Design the fixed core of a drone's outrunner motor, which joins windings, bearings and mounting plate. Datum: the mounting face, z up along the shaft.

- Two 12 x 24 x 6 mm bearings, centred at z = 8 and 33. The upper slides on a spring washer 1.2 mm high; the lower is bonded.
- The shaft pulls up with 130 N, through the lower bearing.
- The stator has a 46 mm bore, stands from z = 13 to 31 and is bonded on. Its coils hang down to z = 8.5, between radii 28 and 39.5.
- The plate has M4 clearance holes on a 35 mm circle at 45 degrees and every 90 from there. Air comes up through slots between them, about 17 mm from the axis.
- Sleeved leads, for a 12 mm hole, come up at radius 32, at 180 degrees.
- Rotating parts begin at z = 5 outside radius 45, and at z = 37 near the shaft.
- 800 a year, outdoors.

The bearings, stator and face must share one axis, so the core is turned from 6061-T6, which also leads heat from the windings to the plate.

The lower bearing's seat opens downward and ends in a shoulder at z = 11. Thrust pushes the ring against metal, and the bond only keeps it in place. The upper seat opens upward, with its floor at 28.8 mm for the washer. Both are 24.02 mm wide. The stator's seat is 45.96 mm, which leaves room for adhesive, and a 49 mm hub below sets its height.

Eight 7.5 mm ducts run right through between the seats, in pairs over the plate's air slots, with about 1.7 mm of wall on each side. Four more stop above the M4 threads and take out weight.

The foot is 84 mm across and 3 mm thick, 2 mm under the rotor. One of its eight 12 mm holes passes the leads, and the others save weight.

The part in FreeCAD (millimetres):

```python
"""Carrier."""

import math

import FreeCAD as App
import Part
from FreeCAD import Vector

ARMS = 8
BAY_ANGLES = [45 * k for k in range(ARMS)]  # the foot's holes; every second angle also has a pair of ducts
CORE = {3: 2.5, 4: 3.3}  # tap drills
DRILL_POINT, TAP_ROOM = 140, 2.5  # blind holes are drilled so much deeper than their threads
LEAD_HOLE_D, LEAD_HOLE_X = 12, -32  # from the motor's axis
STATOR_BORE = 46
STATOR_Z = 13
FOOT_D, FOOT_T, HUB_D, CARRIER_H = 84, 3, 49, 36
MOTOR_SCREW_R, MOTOR_THREAD, VENT_D, DUCT_D, DUCT_DEPTH = 17.5, 9, LEAD_HOLE_D, 7.5, 21
DUCT_SPREAD = 15
BEARING_OD = 24
BEARING_W = 6
LOWER_BEARING_Z, UPPER_BEARING_Z, BETWEEN_D = 5, 30, 22
WAVE_H = 1.2
WAVE_Z = UPPER_BEARING_Z - WAVE_H


def tan(degrees):
    return math.tan(math.radians(degrees))


def cos(degrees):
    return math.cos(math.radians(degrees))


def sin(degrees):
    return math.sin(math.radians(degrees))


def polar(angles, r):
    """Points at radius r on each angle."""
    return [(r * cos(a), r * sin(a)) for a in angles]


def turned(profile):
    """A solid of revolution about z through the (radius, height) points."""
    points = [Vector(r, 0, z) for r, z in profile]
    face = Part.Face(Part.makePolygon(points + points[:1]))
    return face.revolve(Vector(0, 0, 0), Vector(0, 0, 1), 360)


def drilled(d, depth):
    """The room that a twist drill leaves, from z = 0 down, with its point."""
    return turned([(0, 0), (0, -depth - d / 2 / tan(DRILL_POINT / 2)), (d / 2, -depth), (d / 2, 0)])


def tapped(d, core, thread, depth):
    """A blind tapped hole from z = 0 down."""
    return turned([(0, 0), (0, -depth - core / 2 / tan(DRILL_POINT / 2)), (core / 2, -depth), (core / 2, -thread), (d / 2, -thread), (d / 2, 0)])


DIAGONALS = (45, 135, 225, 315)
MOTOR_SCREWS = polar(DIAGONALS, MOTOR_SCREW_R)
LEAD_IN = 0.4
CARRIER_VENTS = polar(BAY_ANGLES, -LEAD_HOLE_X)
CARRIER_DUCTS = polar([a + side for a in BAY_ANGLES[::2] for side in (-DUCT_SPREAD, DUCT_SPREAD)], MOTOR_SCREW_R)
SEAT_R, STATOR_SEAT_R = BEARING_OD / 2 + 0.01, STATOR_BORE / 2 - 0.02  # H7 for a 6901 bearing: the lower is bonded, the upper slides; the stator is bonded on
LOWER_SHOULDER = LOWER_BEARING_Z + BEARING_W
CARRIER_OUTSIDE = [(STATOR_SEAT_R - 1, CARRIER_H), (STATOR_SEAT_R, CARRIER_H - 1), (STATOR_SEAT_R, STATOR_Z), (HUB_D / 2, STATOR_Z), (HUB_D / 2, FOOT_T),
                   (FOOT_D / 2, FOOT_T), (FOOT_D / 2, 0)]
UPPER_SEAT = [(SEAT_R + LEAD_IN, CARRIER_H), (SEAT_R, CARRIER_H - LEAD_IN), (SEAT_R, WAVE_Z), (BETWEEN_D / 2, WAVE_Z)]
LOWER_SEAT = [(SEAT_R + LEAD_IN, 0), (SEAT_R, LEAD_IN), (SEAT_R, LOWER_SHOULDER), (BETWEEN_D / 2, LOWER_SHOULDER)]

carrier = turned(CARRIER_OUTSIDE + LOWER_SEAT + UPPER_SEAT[::-1])
vents = [Part.makeCylinder(VENT_D / 2, FOOT_T, Vector(x, y, 0)) for x, y in CARRIER_VENTS]
ducts = [Part.makeCylinder(DUCT_D / 2, CARRIER_H, Vector(x, y, 0)) for x, y in CARRIER_DUCTS]

screw_duct = drilled(DUCT_D, DUCT_DEPTH)
screw_ducts = [screw_duct.translated(Vector(x, y, CARRIER_H)) for x, y in MOTOR_SCREWS]

thread = tapped(4, CORE[4], MOTOR_THREAD, MOTOR_THREAD + TAP_ROOM)
upward = App.Rotation(Vector(1, 0, 0), 180)
threads = [thread.transformed(App.Placement(Vector(x, y, 0), upward).toMatrix()) for x, y in MOTOR_SCREWS]

result = carrier.cut(vents + ducts + screw_ducts + threads)
Part.show(result)
```
